Design the metal shell between the ceramic ring and the upper terminal of a vacuum capacitor, 2,000 a year, holding high vacuum against outside air and carrying 43 A at 13.56 MHz. From the top of a 0.1 mm joint on the ceramic's end face, a ring of 52 mm bore and 59.7 mm outside diameter, the terminal plate lies at 39.3 mm, with M3 nuts 6.3 mm across under it on a 37 mm square; a 22 mm spigot passes through the top, a bellows 36 mm across hangs from the top's inner face, and a 5 mm exhaust tube with a 7.2 mm shoulder enters from the side at 9.5 mm and, with its cap on, stands 9 mm out from the shell. The shell is joined to the ceramic at 730 °C and cools with it, and the shell stands in a well 66 mm across.

The ceramic wants a wide rim and the terminal nuts want a narrow top, so the shell has a neck. The rim is 56 mm across and lands inside the ceramic's end face. A straight can of that size would run into the nuts, whose inner edges are 23 mm from the axis. The neck is 41.6 mm across, which clears them by 2.2 mm and leaves 1.8 mm round the bellows.

I draw it from oxygen-free copper sheet, anneal it and redraw the neck. The wall is 1 mm. Outside air stresses it by only 0.1 × 28 / 1 = 2.8 MPa, and soft, thin copper can yield as it shrinks more than the ceramic. The top corner is 2 mm inside, twice the wall, so that the sheet draws without tearing.

The exhaust tube's shoulder needs a flat seat on a round wall. A 7.4 mm spot face, 0.25 mm deep, just cleans up across its full width and leaves 0.75 mm of copper.

The capped tube does not fit a plain round well: it reaches 28 + 9 = 37 mm from the axis, 4 mm past the well's wall at 33 mm. I therefore ask the well's designer for a slot for the tube, running from the well's mouth to 9 mm past the tube's centre line, 18 mm wide and reaching 41 mm from the shell's axis, which also keeps round the tube's metal the 5 mm of air that the shell has.

The model, in FreeCAD, draws only the shell:

```python
"""Upper housing. Mouth up, as it leaves the press: z = 0 is the face under the terminal plate, and the rim that meets the ceramic's joint is at UPPER_H."""

import math

import FreeCAD as App
import Part
from FreeCAD import Vector

WALL = 1
HOUSING_D, NECK_D = 56, 41.6
UPPER_H, SHOULDER_Z, NECK_Z = 39.3, 20.5, 31.5
SHOULDER_R, NECK_R, TOP_R = 10, 5, 3
PORT_D = 22
TUBE_Z = 9.5  # from the rim, as are SHOULDER_Z and NECK_Z
TUBE_D = 5
SPOT_D, SPOT_DEPTH = 7.4, 0.25  # flat seat for the exhaust tube's shoulder


def turned(outline, radii):
    """A solid of revolution; outline runs from the floor's corner to the rim, its first corners rounded by radii."""
    points = [Vector(0, 0, outline[0][1])]
    points += [Vector(r, 0, z) for r, z in outline]
    points.append(Vector(0, 0, outline[-1][1]))
    edges = []
    start = points[0]
    for before, corner, after, radius in zip(points, points[1:], points[2:], radii):
        back = (before - corner).normalize()
        ahead = (after - corner).normalize()
        half = back.getAngle(ahead) / 2
        arc_start = corner + back * (radius / math.tan(half))
        arc_end = corner + ahead * (radius / math.tan(half))
        arc_middle = corner + (back + ahead).normalize() * (radius / math.sin(half) - radius)
        edges.append(Part.LineSegment(start, arc_start).toShape())
        edges.append(Part.Arc(arc_start, arc_middle, arc_end).toShape())
        start = arc_end
    edges += Part.makePolygon([start, points[-2], points[-1], points[0]]).Edges
    section = Part.Face(Part.Wire(edges))
    return section.revolve(Vector(0, 0, 0), Vector(0, 0, 1), 360)


def upper_shell():
    neck_r, housing_r = NECK_D / 2, HOUSING_D / 2
    neck_z, shoulder_z = UPPER_H - NECK_Z, UPPER_H - SHOULDER_Z
    outside = turned(
        [(neck_r, 0), (neck_r, neck_z), (housing_r, shoulder_z), (housing_r, UPPER_H)],
        [TOP_R, NECK_R, SHOULDER_R],
    )
    # an even wall lifts the inner corners at both ends of the cone
    slope = math.atan2(housing_r - neck_r, shoulder_z - neck_z)
    lift = WALL * math.tan(slope / 2)
    inside = turned(
        [
            (neck_r - WALL, WALL),
            (neck_r - WALL, neck_z + lift),
            (housing_r - WALL, shoulder_z + lift),
            (housing_r - WALL, UPPER_H),
        ],
        [TOP_R - WALL, NECK_R + WALL, SHOULDER_R - WALL],
    )
    return outside.cut(inside)


housing = upper_shell()
port = Part.makeCylinder(PORT_D / 2, 3 * WALL, Vector(0, 0, -WALL))
housing = housing.cut(port)

tube_z = UPPER_H - TUBE_Z
tube = Part.makeCylinder(TUBE_D / 2, 3 * WALL, Vector(HOUSING_D / 2 - 2 * WALL, 0, tube_z), Vector(1, 0, 0))
spot = Part.makeCylinder(SPOT_D / 2, WALL, Vector(HOUSING_D / 2 - SPOT_DEPTH, 0, tube_z), Vector(1, 0, 0))
housing = housing.cut(spot).cut(tube)

result = housing
Part.show(result)
```
